This conductor joins a capacitor's anode foil to its plus terminal. It shares 10 A rms evenly with a second conductor.

Heights are from the roll's top face, distances from its axis.

- Foil: at 16 mm from the axis, from 3 to 115 mm below the face. The joint must be cold.
- Terminal: a flat seat at height 11.7, with a 3 mm rivet tail 15.85 mm out. The second conductor lies against this one's underside.
- Riveting is done with the terminal's cover on edge above the roll. This takes at least 60 mm of free length, which must then stow below the seat.
- Stay at least 7 mm from the plane between the poles, and within 30 mm of the axis.
- At most 2.5 A/mm².
- The minus conductors are bare and end 5 mm past their rivet; the assembler must tell them apart by sight.
- Glycol electrolyte, 400 V, 105 °C.
- 100,000 a year.

A flat strip suits both joints: it cold-welds to foil and rivets flat. I use aluminium 1050-H14, sheared from strip without burrs, then oxidised, since bare metal at plus potential would draw leakage current. Purer aluminium would leak less, so leakage has to be tested.

The section is 10 × 0.25 mm: 5 A / 2.5 mm² = 2 A/mm². It runs 108 mm down into the roll and ends 7 mm above the foil's lower edge.

Above the roll the strip folds into a zigzag between 7 and about 28 mm from the axis. That stores about 69 mm up to the rivet. Inside bend radii are at least 0.5 mm, two thicknesses, so it doesn't crack.

The 3.2 mm hole passes the rivet tail and is punched after winding, so that it lines up with its partner's. Punching leaves the hole's edge bare, so the closed capacitor must be aged hot under voltage, which oxidises it. The end runs 9 mm past the rivet. Longer and dull, it is easily told from a minus strip.

CAD program (FreeCAD, mm):

```python
"""Inner anode tab."""

import math

import FreeCAD as App
import Part
from FreeCAD import Vector

CAN_H = 143
FLOOR_T = 3
SLEEVE_T = 0.35
DISC_T = 0.5
COVER_SUNK = 0.8  # below the can's rim
COVER_T = 8
PITCH = 31.7  # standard for the 76.9 can
SEAT_PROUD = 1.5  # below the cover
ROLL_H = 118
TAB_W, TAB_T, TAB_DEPTH, TAB_BEND = 10, 0.25, 108, 0.5
INNER_TAB_R = 16
FOLD_IN, FOLD_OUT, FOLD_Z, FOLD_STEP = 7, 28, 1.5, 2.5
ANODE_END = 9
TAB_HOLE = 3.2
CAN_Z = SLEEVE_T + DISC_T
RIM_Z = CAN_Z + CAN_H
COVER_Z = RIM_Z - COVER_SUNK
ROLL_Z = CAN_Z + FLOOR_T
ROLL_TOP = ROLL_Z + ROLL_H
HEADROOM = COVER_Z - COVER_T - ROLL_TOP


def wall_section(corners, thickness):
    """A wall of even thickness to the right of a square-cornered line through (y, z, corner radius) points."""
    points = [Vector(0, y, z) for y, z, _ in corners]
    ways = [(b - a).normalize() for a, b in zip(points, points[1:])]
    rights = [Vector(0, way.z, -way.y) for way in ways]

    # the far side of the wall: right turns get tighter, left turns wider
    far = [(points[0] + rights[0] * thickness, 0)]
    for i in range(1, len(points) - 1):
        turn = rights[i - 1].dot(ways[i])  # 1 to the right, -1 to the left
        far.append((points[i] + (rights[i - 1] + rights[i]) * thickness,
                    corners[i][2] - turn * thickness))
    far.append((points[-1] + rights[-1] * thickness, 0))

    near = [(point, corner[2]) for point, corner in zip(points, corners)]
    outline = near + far[::-1] + near[:1]

    edges = []
    start = points[0]
    for (before, _), (point, radius), (after, _) in zip(outline, outline[1:], outline[2:]):
        back = (before - point).normalize()
        ahead = (after - point).normalize()
        arc_start = point + back * radius
        edges.append(Part.LineSegment(start, arc_start).toShape())
        start = point + ahead * radius
        if radius > 0:
            arc_middle = point + (back + ahead) * (radius * (1 - math.sqrt(0.5)))
            edges.append(Part.Arc(arc_start, arc_middle, start).toShape())
    edges.append(Part.LineSegment(start, points[0]).toShape())
    return Part.Face(Part.Wire(edges))


radius = INNER_TAB_R
layer = 0
end = ANODE_END

inset = layer * TAB_T
y_in, y_out, seat = FOLD_IN + inset, FOLD_OUT + inset, HEADROOM - SEAT_PROUD - inset
low, middle, high = FOLD_Z + inset, FOLD_Z + FOLD_STEP - inset, FOLD_Z + 2 * FOLD_STEP + inset
left, right = TAB_BEND + inset, TAB_BEND + 2 * TAB_T - inset  # radii at which the two layers nest

section = wall_section([
    (radius, -TAB_DEPTH, 0), (radius, low, left),
    (y_in, low, right), (y_in, middle, right),
    (y_out, middle, left), (y_out, high, left),
    (y_in, high, right), (y_in, seat, right),
    (PITCH / 2 + end, seat, 0),
], TAB_T)
tab = section.translated(Vector(-TAB_W / 2, 0, 0)).extrude(Vector(TAB_W, 0, 0))
tab = tab.cut(Part.makeCylinder(TAB_HOLE / 2, TAB_T, Vector(0, PITCH / 2, seat - TAB_T)))

result = tab
Part.show(result)
```
